Contact force in a contactor is set by turning a nut on a stud, which squeezes a coil spring against the moving contact. This part passes the force from the spring to the nut.

- Stud: M4, through the middle of the spring.
- Nut: 7 mm across flats, on the outer side, with a lock nut behind it.
- Spring: 2 mm wire, 7.5 mm inside and 11.5 mm outside. Its end must stay centred on the stud.
- Load: 62 N/mm x 2.16 mm = 134 N when the contact is closed.
- The contact rocks by up to 3° at each operation, 300 times an hour, and takes the spring's far end with it.
- Dry cabinet, 40 °C air.
- 36,000 a year.

The nut cannot do this alone. It is 7 mm across flats and the spring is 7.5 mm inside, so only its corners would catch the wire. A flange, 13 mm across and 1.5 mm thick, covers the whole end coil and gives the nut a flat face.

On the spring's side a spigot of 7.2 mm enters the coil with 0.15 mm all round. It is 2 mm long, the thickness of the wire, so it centres the end coil while the other end rocks. The 4.3 mm bore slides along the M4 stud as the force is set.

A round piece with one step suits cold heading: it is upset from wire and pierced, with little waste at 36,000 a year. Low-carbon steel heads well and is ample for 134 N. Zinc keeps it from rusting.

The part in OpenSCAD (millimetres):

```openscad
// Spring cap.

$fn = 96;

CAP_T = 1.5;
CAP_BORE = 4.3;
CAP_R = 6.5;
SPIGOT_R = 3.6;
SPIGOT_L = 2;
EDGE_R = 0.5;

module spring_cap_profile() {
    arc_steps = 24;
    polygon(concat(
        [
            [CAP_BORE / 2, -SPIGOT_L],
            [SPIGOT_R, -SPIGOT_L],
            [SPIGOT_R, 0],
            [CAP_R, 0]
        ],
        // rounded top edge
        [
            for (i = [0 : arc_steps])
                let (a = 90 * i / arc_steps)
                [CAP_R - EDGE_R + EDGE_R * cos(a), CAP_T - EDGE_R + EDGE_R * sin(a)]
        ],
        [[CAP_BORE / 2, CAP_T]]
    ));
}

rotate_extrude() spring_cap_profile();
```
